When a self-driving cart runs against something, a sprung aluminium bar, 744 mm wide and 52 mm high, slides toward the frame, and its back edges need a stop that spares the painted aluminium end rail; stalled drives can press with 0.9 kN. The rail's face is 82.55 mm high and 603 mm long between two corner posts that stand 3 mm proud of it. The bar is centred on two guide pins 540 mm apart, 33.5 mm above the rail's underside, and round each pin a bush flange 24 mm across and 1 mm thick lies on the rail and carries a 20 mm spring. Dust and grit get between the faces, and 200 stops a year are required.

This is a wear plate. Strength hardly matters: 0.9 kN on only 20 mm of the bar's 3 mm edge is 15 MPa. Repeated knocks with grit would go through the rail's paint, though, so I use zinc-plated S235, laser-cut flat and screwed on.

Its 3.04 mm thickness brings it level with the posts, so the bar's ends and middle land together. At 590 mm long it leaves 6.5 mm to each post. Its 74 mm height runs from 28 mm below the pins to 46 mm above, which covers both of the bar's back edges at 26 mm.

Two 26 mm holes clear the bush flanges by 1 mm all round, and the springs pass through them. Four 7.5 mm holes take M6 screws into the rail. They lie 39 mm above the pins, so the 10.5 mm screw heads stay almost 8 mm above the bar.

The model, in CadQuery:

```python
"""Bumper base.

The origin lies midway between the pins, on the rail's face; y points up and z away from the rail.
FRAME_Z, BUMPER_Z and BASE_SCREW_Z are heights above the floor.
"""

import cadquery as cq

PLATE = 3.04
PAD_T = 15.88
CASTOR_H = 229
RAIL_H = 82.55
BEAM_H = 76.2
UNDER = CASTOR_H + PAD_T
TOP = UNDER + BEAM_H
FRAME_Z = TOP - RAIL_H / 2
BUMPER_Z = 272
BASE_W, BASE_H, BASE_SCREW_PITCH, BASE_SCREW_Z = 590, 74, 165, 311
PIN_X = 270
BUSH_FLANGE = 24
BASE_SCREWS = [k * BASE_SCREW_PITCH for k in (-1.5, -0.5, 0.5, 1.5)]

base = (
    cq.Workplane("XY")
    .center(0, FRAME_Z - BUMPER_Z + 1)
    .rect(BASE_W, BASE_H)
    .extrude(PLATE)
    .edges("|Z")
    .fillet(4)
    .faces(">Z")
    .workplane(origin=(0, 0, 0))
    .pushPoints([(-PIN_X, 0), (PIN_X, 0)])
    .hole(BUSH_FLANGE + 2)
    .faces(">Z")
    .workplane(origin=(0, 0, 0))
    .pushPoints([(x, BASE_SCREW_Z - BUMPER_Z) for x in BASE_SCREWS])
    .hole(7.5)
)

result = base
```
